One rotating piece at the rear of a hollow motor shaft has to carry a magnetic encoder disc and also hold the rear bearing and the parts before it tight against the shaft's collar, against 42 N of thrust. Heights start at the bearing inner ring's rear face, which is about 14 mm across: the shaft is 12.01 mm to 0.5 mm, then threaded M12 × 0.5 from 0.8 to 4.6 mm; a fixed wall with a 15.6 mm hole surrounds the first 0.9 mm. The disc, 30 × 15.5 × 1.5, must have its magnetised face at 5.1 mm, for a sensor at 5.4 mm and 11.2 mm from the axis, with a circuit board at 6.4 mm. It spins at 3,030 rpm; 1,200 a year.

Clamping and carrying the disc are joined in a slotted nut, so no separate locknut takes up length. It is turned from 6061-T6. The bearing face, bore and disc seat are cut in one chucking, because any tilt or offset between them would show as an angle error.

The 14 mm neck presses on the inner ring only and passes the fixed wall with 0.8 mm to spare. An 18 mm flange, 0.8 thick, sets the disc's height, and a 15.45 mm rim centres it for bonding. The bore begins with a plain 12.04 mm seat, 1.6 long, that guides the nut over the shaft's thread before its own M12 × 0.5 thread bites, and ends up on the last 0.5 mm of the journal. About 3 mm of thread engages, with medium threadlocker on it, so that the nut doesn't back off as the motor reverses.

The rim stands 0.6 mm above the disc and carries a 2 mm wide slot, 1 deep, for the driver. It ends 0.7 mm below the board.

CAD program (build123d, mm):

```python
"""Motor encoder hub. A slotted nut, M12x0.5: it clamps the rear bearing, spacer and rotor against the shaft's collar.

Heights here count from the actuator's output end: the bearing inner ring's rear face, the brief's zero, is at 47.6."""

from build123d import *

PILOT_PLAY = 0.05       # on the diameter, between the rim and the disc bonded on it
SLIP = 0.03             # on the diameter, between the plain seat and the shaft's journal
GRIP = 0.01             # journals, k5
LEAD_IN = 0.3
BREAK = 0.15
SHAFT_BEARING = (12, 18, 4)
SHAFT_D, SEAT_D, BEARING_W = SHAFT_BEARING
Z_REAR_BEARING = 43.6
Z_HUB_THREAD = 49.2
Z_SHOULDER = Z_REAR_BEARING + BEARING_W
Z_LEDGE = 54
DISC_BORE_D = 15.5
DISC_T = 1.5
SENSOR_H = 1
SENSOR_GAP = 0.3
HUB_NECK_D, HUB_FLANGE_D, HUB_FLANGE_T, HUB_PROUD, HUB_SLOT_W, HUB_SLOT_DEEP = 14, 18, 0.8, 0.6, 2, 1


def profile(outside, inside):
    """Outer and inner outline of a turned piece, each rising, from corners (diameter, z) or (diameter, z, chamfer)."""
    corners = outside + inside[::-1]
    points = [Vector(c[0] / 2, c[1]) for c in corners]
    cut = []
    for k, (corner, here) in enumerate(zip(corners, points)):
        neighbours = (points[k - 1], points[(k + 1) % len(points)])
        ends = [here + (p - here).normalized() * corner[2] for p in neighbours] if len(corner) > 2 else [here]
        cut.append([(round(p.X, 4), round(p.Y, 4)) for p in ends])
    return sum(cut[:len(outside)], []), sum(cut[len(outside):], [])[::-1]


def half_section(outlines):
    with BuildSketch(Plane.XZ) as sketch:
        Polygon(*outlines[0], *outlines[1][::-1], align=None)
    return sketch.sketch


Z_MOTOR_DISC = Z_LEDGE - SENSOR_H - SENSOR_GAP - DISC_T
Z_MOTOR_HUB_TOP = Z_MOTOR_DISC + DISC_T + HUB_PROUD
HUB_RIM_D, HUB_SEAT_D = DISC_BORE_D - PILOT_PLAY, SHAFT_D + GRIP + SLIP
MOTOR_HUB = profile(
    [(HUB_NECK_D, Z_SHOULDER, BREAK), (HUB_NECK_D, Z_MOTOR_DISC - HUB_FLANGE_T), (HUB_FLANGE_D, Z_MOTOR_DISC - HUB_FLANGE_T, BREAK),
     (HUB_FLANGE_D, Z_MOTOR_DISC), (HUB_RIM_D, Z_MOTOR_DISC), (HUB_RIM_D, Z_MOTOR_HUB_TOP, LEAD_IN)],
    [(HUB_SEAT_D, Z_SHOULDER, BREAK), (HUB_SEAT_D, Z_HUB_THREAD), (SHAFT_D, Z_HUB_THREAD), (SHAFT_D, Z_MOTOR_HUB_TOP)])

with BuildPart() as hub:
    revolve(half_section(MOTOR_HUB), Axis.Z)
    with Locations((0, 0, Z_MOTOR_HUB_TOP)):
        Box(HUB_FLANGE_D, HUB_SLOT_W, HUB_SLOT_DEEP, align=(Align.CENTER, Align.CENTER, Align.MAX), mode=Mode.SUBTRACT)

result = hub.part
```
